A press brake's back gauge needs a cross beam that carries two stop fingers and moves them to and fro. It spans 2,534 mm between two upright end plates, each 180 mm high and 130 mm deep and centred on the beam, which ball screw axes drive with 3 kN each, or 6 kN at peak. On its front it takes a linear axis 130 mm high, held by M8 screws 53 mm above and below the centreline at 0, ±530 and ±1,050 mm from mid-length; axis and fingers weigh about 75 kg, and the worst load is a finger jammed at mid-length against both drives, 404 mm above the beam's centreline, or 554 mm when it is raised. Sixty a year, in an oily hall.

At peak thrust a jammed finger puts 12 kN on the middle of the span, or 7.6 kN·m. I choose a rectangular tube of S235, 76.2 × 152.4 mm with 7.9 mm walls, standing upright. It bends in its weaker direction with about 109 MPa at the two middle screw holes. The raised finger also twists it, with 3.3 kN·m to each end or 22 MPa of shear, which makes about 115 MPa together, against a yield of 235. Under its own weight and the 75 kg it sags about 0.2 mm at most.

The upright tube gives the linear axis a front face that is flat for 121 mm between its rounded corners, which takes in all the screws of the 130 mm foot, and still leaves room on the end plates for a weld all round. The wall is thick enough to tap, so the ten M8 threads go straight through the front wall and need no nuts inside a closed tube.

These threads don't bear the peak thrust. The jam tips the axis about the top of the flat, 60 mm above the centreline, and nearly all the pull falls on the lower middle screw: 12 kN × (404 − 60) / (53 + 60) = 37 kN, or 52 kN with the finger raised. An M8 thread in 7.9 mm of S235 strips at about 35 kN. A thicker wall wouldn't help, as even a screw of class 12.9 yields at about 40 kN. So I ask the drives' designer to limit both to 2 kN each in their amplifiers before the gauge runs. The pull is then 17.5 kN at most, half of what the thread bears, and 4 kN still move the 150 kg of beam, axis and fingers at over 2 g.

The work is a saw cut to 2,534 mm and ten tapped holes. The ends are welded to their plates.

The part in FreeCAD (millimetres):

```python
"""Gauge beam. It lies along z from its left end, with its centreline on the z axis; x points to the back and y up."""

import FreeCAD as App
import Part
from FreeCAD import Vector

INCH = 25.4
PLATE_13 = 12.7
PLATE_76 = 76.2
BACK = Vector(1, 0, 0)


def both(size, about=0):
    return (about - size / 2, about + size / 2)


def rounded_bar(width, height, length, radius):
    bar = Part.makeBox(width, height, length, Vector(-width / 2, -height / 2, 0))
    return bar.makeFillet(radius, [e for e in bar.Edges if e.BoundBox.ZLength > length / 2])


def tube(width, height, wall, length):
    """A box section along z from 0, with its mill corners."""
    outside = rounded_bar(width, height, length, 2 * wall)
    inside = rounded_bar(width - 2 * wall, height - 2 * wall, length, wall)
    return outside.cut(inside)


FRAME_X = 1400
FRAME_IN, FRAME_OUT = both(PLATE_76, FRAME_X)
AXIS_HIGH = 60
AXIS_SLIDE = 22
AXIS_HOLES = 106
AXIS_STACK = AXIS_HIGH + AXIS_SLIDE
SIDEWAYS_LONG = 2180
SIDEWAYS_STATIONS = (40, 560, 1090, 1620, 2140)
GAUGE_TUBE = (3 * INCH, 6 * INCH, 5 * INCH / 16)
GAUGE_HALF = FRAME_IN - AXIS_STACK - PLATE_13
SIDEWAYS_AXIS = Vector(-GAUGE_TUBE[0] / 2, 0, GAUGE_HALF + SIDEWAYS_LONG / 2)  # both fingers share it, and go together to any tool


def make_gauge_beam():
    beam = tube(*GAUGE_TUBE, 2 * GAUGE_HALF)
    # These threads bear a jammed finger only with both drives limited to 2 kN each
    threads = [
        Part.makeCylinder(8 / 2, GAUGE_TUBE[2], SIDEWAYS_AXIS + Vector(0, y, -z), BACK)
        for y in both(AXIS_HOLES)
        for z in SIDEWAYS_STATIONS
    ]
    return beam.cut(threads)


result = make_gauge_beam()
Part.show(result)
```
